- Valves, filter and flowmeters for deionised water hang in a steel box. If one leaks, this loose tray on the box's floor must collect the water and bring it to a sensor, which shuts the supply.
- Hold at least 1.5 litres, with no joint that could seep.
- The floor is flat, 437 mm wide and 297 mm from back to front, with an edge that stands 18.5 mm above it all round. Tube openings take up the first 42 mm from the left side and must stay uncovered.
- Equipment hangs about 90 mm above the floor, and hoses pass through the back wall from 25 mm up. The tray is lifted over the front edge and drawn out for wiping.
- The sensor is a loose puck, 32 mm across and 12 mm high, which lies flat in the tray on its own weight.
- Water at 20 to 25 °C; no chemicals.
- 40 are needed a year.

A tray without joints, forty times a year, suits vacuum forming: one sheet of PVC is drawn over a simple raised tool and trimmed at the rim. A folded or welded tray would have seams at its corners, just where water stands.

It is 375 x 270 mm at the rim and 20 mm high. That fits the 395 mm left beside the tube openings, with 27 mm to spare from back to front, so it can be tilted and lifted out over the edge. Inside it is 17.2 mm deep and holds about 368 x 263 x 17.2 mm, or 1.65 litres with its rounded corners.

The sides lean 5 degrees so that the tray comes off its tool. Upright corners have a radius of 24 mm at the rim and the bottom edge one of 8 mm, because the sheet thins most where it is drawn into sharp corners. Forming leaves about 2.5 mm in the sides and 2.8 mm in the floor. The floor is plain and flat, so the puck lies level anywhere on it.

The model, in CadQuery:

```python
"""Leak tray."""

import math
import cadquery as cq

DRIP_R = 8
DRIP_DRAFT = 5
DRIP_WALL, DRIP_FLOOR = 2.5, 2.8  # what forming leaves of the sheet
LEAK_TRAY = (375, 270, 20)


def drip_tray_form(size, inset, bottom, top):
    """What lies within a face of the tray, so far in from its sides."""
    width, length, height = size
    lean = math.tan(math.radians(DRIP_DRAFT))
    sections = []
    for z in (bottom, top):
        within = inset + (height - z) * lean
        section = (
            cq.Sketch()
            .rect(width - 2 * within, length - 2 * within)
            .vertices()
            .fillet(3 * DRIP_R - within)
            .reset()
        )
        sections.append(section.moved(cq.Location((0, 0, z))))
    return (
        cq.Workplane("XY")
        .placeSketch(*sections)
        .loft(ruled=True)
        .faces("<Z")
        .edges()
        .fillet(DRIP_R - inset)
    )


size = LEAK_TRAY

tray = drip_tray_form(size, 0, 0, size[2]).cut(
    drip_tray_form(size, DRIP_WALL, DRIP_FLOOR, size[2])
)

result = tray
```
